A stepper motor with a lead screw for its shaft hangs face up under this part and raises the tips of a dispenser, with up to 80 N along the screw. Taking the screw's axis and the motor's face as datum, the motor has a 42.3 mm square case, a 22 mm pilot and M3 threads on a 31 mm square; an upright 6 mm plate stands 26 mm away with two countersunk M4 holes, 7 mm to each side and 4 mm up. The nut, 10.2 across at its lower end, comes down to 6 mm above the motor's face, and a guide rail on the plate starts 12 mm above it. One goes into each of 300 machines a year, on the dry side.

The shelf is a short cantilever that must keep the screw parallel to its mounting plate. I mill it from flat 6061 bar, 44 wide and 48 deep, just covering the motor. It needs no coating on the dry side.

It is 8 mm thick. That puts the two M4 threads in the middle of the edge with 2 mm of metal above and below, and leaves 4 mm to the rail. They are 8 deep.

Lifting with 80 N tips the shelf with 80 x 26 = 2,080 N mm. The screws sit 4 mm above the lower edge, so they share 520 N, 260 N each, which M4 screws carry easily.

The pilot's 22.1 mm bore goes right through, because the nut dips 2 mm below the shelf's top. It is chamfered at the motor's side. The four motor holes are 3.4 mm, and the free corners are rounded to 4 mm.

The model, in CadQuery:

```python
"""Motor shelf. Carries the lift's NEMA 17 face."""

import cadquery as cq

PITCH = {3: 0.5, 4: 0.7, 5: 0.8, 6: 1, 8: 1.25, 22: 1}
CLEAR = {3: 3.4, 4: 4.5, 5: 5.5}
LEAD_IN = 0.5


def row(count, pitch, middle=0):
    return [middle + (k - (count - 1) / 2) * pitch for k in range(count)]


PANEL_T = 3
BRACKET_T = 6
BRACKET_BACK = PANEL_T + BRACKET_T
NEMA17_HOLES = 31
NEMA17_PILOT = 22
LEAD_Y = 35
SHELF_T = 8
SHELF_W = 44
SHELF_SCREWS = row(2, 14)


def tapped(plane, points, d, depth):
    """Blind threads, drilled three pitches deeper."""
    thread = plane.pushPoints(points).circle(d / 2).extrude(-depth)
    drill = plane.pushPoints(points).circle((d - PITCH[d]) / 2).extrude(-(depth + 3 * PITCH[d]))
    return thread.union(drill)


front, half = BRACKET_BACK - LEAD_Y, SHELF_W / 2
shelf = (
    cq.Workplane("XY")
    .moveTo(0, (front + half) / 2)
    .rect(SHELF_W, half - front)
    .extrude(SHELF_T)
    .faces("<Z")
    .workplane(origin=(0, 0, 0))
    .hole(NEMA17_PILOT + 0.1)
    # The chamfer at the bore's mouth.
    .faces("<Z")
    .edges("%CIRCLE")
    .chamfer(LEAD_IN)
    .edges("|Z and >Y")
    .fillet(4)
    .faces("<Z")
    .workplane(origin=(0, 0, 0))
    .rarray(NEMA17_HOLES, NEMA17_HOLES, 2, 2)
    .hole(CLEAR[3])
)
front_face = cq.Workplane("XZ", origin=(0, front, SHELF_T / 2))
shelf = shelf.cut(tapped(front_face, [(x, 0) for x in SHELF_SCREWS], 4, 8))

result = shelf
```
